An airspeed probe has to stand beside a drone's left winglet, in air that the winglet doesn't disturb. The winglet offers a small upright land, round and 13 mm across, with a 7 mm hole 1 mm below its centre, from which two 3 mm hoses come out side by side. From the centre of that land, the probe's axis lies 12 mm outboard and 1 mm lower, and points straight ahead. The probe's hub is 7.5 mm in diameter and 14 mm long; its rear face is 24 mm ahead of the land's centre, and two hose nipples stand 6 mm out behind it. The hoses must not kink, and have to be pushed on by hand. Air loads at 25 m/s are well under 1 N, so knocks in handling matter more. It lives outdoors between −15 and 45 °C. One per aircraft, 50 a year.

The part is a small arm with a curved passage inside it. The hoses turn from sideways to forward within a few centimetres, and no drill can follow that. Nylon powder printing makes the bend in one piece, and the passage is open at both ends, so the powder comes out. PA12 also stands knocks well.

The passage is 7 mm wide, enough for two 3 mm hoses side by side, and bends at a 10 mm radius. At the front it widens to 7.7 mm for 14 mm, which seats the whole hub with 0.1 mm a side for adhesive. Powder printing can leave this bore 0.2 mm or more too narrow, so it is first cleared by hand with a 7.7 mm drill. The nipples have room behind that seat. The hoses are drawn through and pushed on before the hub goes in.

Outside, the arm is 11 mm high. It starts with an 18 mm long face, of which the winglet's land backs 13 mm, and narrows to 10 mm at the hub, where the thinnest wall is a little over 1 mm. Right at the mouth, though, the rounding of the arm's two front corners thins the side walls. The 1.5 mm of the other corners would bring them down to a knife edge there, so these two are rounded at 0.3 mm, which leaves 0.85 mm.

The part in FreeCAD (millimetres):

```python
"""Pitot holder. Stands off the left winglet and holds the pitot tube clear of it. The hoses are drawn through and pushed on before the probe's hub goes in.
Drawn where it sits on the aircraft: x outboard, y aft, z up. The centre of the winglet's land is at PITOT_SEAT."""

import FreeCAD as App
import Part
from FreeCAD import Vector

FIT = 0.1  # play of a bonded slot or socket, each side
PITOT_SEAT = (874, -16, 441)
PITOT_X = 886
PITOT_Z = 440
PITOT_WAY = [(856, PITOT_SEAT[1], 421), (864, PITOT_SEAT[1], PITOT_Z), (PITOT_X, PITOT_SEAT[1], PITOT_Z), (PITOT_X, -34, PITOT_Z)]  # for its two hoses
PITOT_BORE = 7
PITOT_HUB = (7.5, 14)
NIPPLE = (2, 6)


def peg(d, start, way, length):
    return Part.makeCylinder(d / 2, length, Vector(start), way)


X = Vector(1, 0, 0)
Y = Vector(0, 1, 0)
Z = Vector(0, 0, 1)


def pitot_way():
    # only the stretch that runs through the holder, from the second point on
    radius = 10
    start, corner, end = [Vector(p) for p in PITOT_WAY[1:]]
    bend_end = corner - Y * radius
    inlet = peg(PITOT_BORE, start, X, corner.x - radius - start.x)
    disc = Part.Face(Part.Wire(Part.Circle(bend_end, Y, PITOT_BORE / 2).toShape()))
    bend = disc.revolve(bend_end - X * radius, Z, 90)
    outlet = peg(PITOT_BORE, bend_end, -Y, bend_end.y - end.y)
    return inlet.fuse([bend, outlet]).removeSplitter()


x, y = PITOT_SEAT[:2]
plan = [(x, y + 8), (x, y - 10), (PITOT_X - 5, y - 38), (PITOT_X + 5, y - 38), (PITOT_X + 5, y + 8)]
points = [Vector(px, py, PITOT_Z - 5) for px, py in plan]
holder = Part.Face(Part.makePolygon(points + points[:1])).extrude(Z * 11)
holder = holder.makeFillet(1.5, [e for e in holder.Edges if e.BoundBox.ZLength > 10 and e.CenterOfMass.y > y - 30])
holder = holder.makeFillet(0.3, [e for e in holder.Edges if e.BoundBox.ZLength > 10 and e.CenterOfMass.y < y - 30])  # beside the hub's mouth, where 1.5 would leave a knife edge
for tool in (pitot_way(), peg(PITOT_BORE, PITOT_WAY[-1], -Y, 22), peg(PITOT_HUB[0] + 2 * FIT, Vector(PITOT_WAY[-1]) - Y * NIPPLE[1], -Y, 22)):
    holder = holder.cut(tool)

result = holder.removeSplitter()
Part.show(result)
```
